Sixteen of these sheets, stacked 8 mm long, form the stator of a tachogenerator that reports a motor's speed as a voltage.
- Inside it turns a six-pole magnet ring, 36 across, at up to 3,000 rpm.
- It carries nine coils, 40° apart, each of 22 turns of 0.5 mm wire round its own tooth, over a plastic lining about 1 mm thick. Each coil builds up 2.7 mm on either side of its tooth, between radius 21 and 24.8. The wire is laid in from the bore.
- The stack is glued into a 60 mm bore.
- A 3 mm pin reaches 1.2 into that bore and must line up with the middle of one tooth.
- 24,000 sheets a year.

The field alternates at 150 Hz, so the core is laminated, in M400-50A. A progressive die makes every sheet alike: slots and notch first, then the bore, then the ring is blanked.

The 37 mm bore leaves 0.5 mm round the magnet ring. Each of the nine teeth is 5 mm wide. The slots run from radius 20 to 26.5, which takes the coils, with space beyond them for the lining. Tooth, lining and coil reach 6.2 mm from the tooth's middle; at radius 21 the middle of the slot is over 7 mm away, so neighbouring coils don't touch. A 2 mm mouth passes the 0.5 mm wire easily.

The tooth tips are 1.5 mm thick, and 3.4 mm of yoke closes the flux. The notch for the pin, 3.2 wide and 1.6 deep, sits behind a tooth, since behind a slot it would halve the yoke. The rim is 0.14 mm under the carrier's bore, for the glue.

The model, in CadQuery:

```python
"""Tacho lamination."""

import math
import cadquery as cq

DOWEL_D = 3
SHEET = 0.5
STATOR_PLAY = 0.14
PUNCH_CORNER = 0.3
NOTCH_PLAY = 0.2
TACHO_D = 60
TACHO_BORE = 37
TACHO_TEETH, TACHO_TOOTH, TACHO_TIP_R, TACHO_YOKE_R, TACHO_MOUTH = 9, 5, 20, 26.5, 2
TACHO_NOTCH_DEPTH = 1.6


def polar(r, angle):
    return (r * math.cos(math.radians(angle)), r * math.sin(math.radians(angle)))


def notch_punch(rim_d, pin_d, depth):
    """The notch in a lamination's rim, for the pin that clocks its stack."""
    length = depth + 2 * PUNCH_CORNER
    return (
        cq.Workplane("XY")
        .center((rim_d - STATOR_PLAY) / 2 - depth + length / 2, 0)
        .rect(length, pin_d + NOTCH_PLAY)
        .extrude(SHEET)
        .edges("|Z")
        .fillet(PUNCH_CORNER)
    )


def tacho_slot():
    """The slot between the teeth at 0 and at 40 degrees."""
    pitch = 360 / TACHO_TEETH
    tip = math.degrees(math.asin(TACHO_TOOTH / 2 / TACHO_TIP_R))
    yoke = math.degrees(math.asin(TACHO_TOOTH / 2 / TACHO_YOKE_R))
    slot = (
        cq.Workplane("XY")
        .moveTo(*polar(TACHO_TIP_R, tip))
        .lineTo(*polar(TACHO_YOKE_R, yoke))
        .threePointArc(polar(TACHO_YOKE_R, pitch / 2), polar(TACHO_YOKE_R, pitch - yoke))
        .lineTo(*polar(TACHO_TIP_R, pitch - tip))
        .threePointArc(polar(TACHO_TIP_R, pitch / 2), polar(TACHO_TIP_R, tip))
        .close()
        .extrude(SHEET)
        .edges("|Z")
        .fillet(PUNCH_CORNER)
    )
    mouth = (
        cq.Workplane("XY")
        .center(TACHO_TIP_R, 0)
        .rect(2 * (TACHO_TIP_R - TACHO_BORE / 2 + 1), TACHO_MOUTH)
        .extrude(SHEET)
        .rotate((0, 0, 0), (0, 0, 1), pitch / 2)
    )
    return slot.union(mouth)


TACHO_NOTCH = (TACHO_D, DOWEL_D, TACHO_NOTCH_DEPTH)

punch, notch = tacho_slot(), notch_punch(*TACHO_NOTCH)
lamination = (
    cq.Workplane("XY")
    .circle((TACHO_D - STATOR_PLAY) / 2)
    .circle(TACHO_BORE / 2)
    .extrude(SHEET)
)
for i in range(TACHO_TEETH):
    lamination = lamination.cut(punch.rotate((0, 0, 0), (0, 0, 1), i * 360 / TACHO_TEETH))
lamination = lamination.cut(notch)

result = lamination
```
